The electrical cabinet on a cart has a pair of doors, and grinding dust must stay out. Each side of the doorway needs an upright face for the stick-on hollow seal to sit on. Sixty a year.

Measure depth from the cart's outer front face and height from the cabinet floor. The floor is 20 mm steel plate. A steel top rail crosses above the doorway, its underside at 375 mm, and it fills depths from 3 to 43 mm. Its long edges are rounded to a 9 mm radius, so the underside is flat only from 12 to 34 mm. A front panel, screwed on later, takes up the first 3 mm of depth. The seal strip covers depths from 30 to 36 mm over the full height. Your sealing face stands 471 mm from the doorway's middle, and there is 9 mm free behind it, up to a switch. The only load is the squeeze of the seal, but the face must stay flat and leave no gap at top or bottom.

A flat strip set edge-on does the job, with one corner filled with weld and its front edge sealed to the front panel. It is 375 mm long, so it reaches from the floor to the flat of the rail, and 40 mm wide to match the rail's depth. The seal then lies on solid metal with 7 mm behind it and 27 mm in front.

On its own, the strip leaves a gap at the top. Its square end doesn't follow the rail's rounded front edge, so a wedge stays open there, from nothing at 12 mm depth to 9 mm high at 3 mm, and dust can pass through it round the seal into the cabinet. So the welder fills that wedge with weld as the strip is welded in, and grinds it flush with the strip's front edge and sealing face before the front panel goes on. The same wedge at the back starts at 34 mm, under the last 2 mm of the seal, and lets nothing in.

The front panel is only screwed on. If it lies dry against the strip's front edge, dust can pass between them and round the seal too, wherever the panel stands off a little. So a bead of sealant closes that joint. It is laid just before the panel goes on, from the rail's front face over the weld fill and down the whole front edge to the floor. The model below is the strip as it is cut; the weld fill and the bead are added on the cart.

Load doesn't set the thickness. I use 6 mm because it takes a weld at both ends without pulling out of flat as thin sheet would, and it still leaves 3 mm to the switch behind.

It is mild steel, laser cut, then welded to floor and rail. No holes are needed, since the seal brings its own adhesive, and a plain rectangle fits either side of the doorway.

The model, in CadQuery:

```python
"""Door jamb, drawn lying flat: x is depth, with 0 at 23 mm; y is height, with 0 at 187.5 mm; z is thickness."""

import cadquery as cq

GROUND_CLEARANCE = 50
BASE_T = 20
FLOOR = GROUND_CLEARANCE + BASE_T
BODY_TOP = 525
RAIL_W = 40
RAIL_H = 80
RAIL_Z = BODY_TOP - RAIL_H
JAMB_T = 6


def make_door_jamb():
    """The wedge under the rail's rounded front edge is filled with weld, and the front edge is sealed to the front panel."""
    return cq.Workplane("XY").rect(RAIL_W, RAIL_Z - FLOOR).extrude(JAMB_T)


result = make_door_jamb()
```
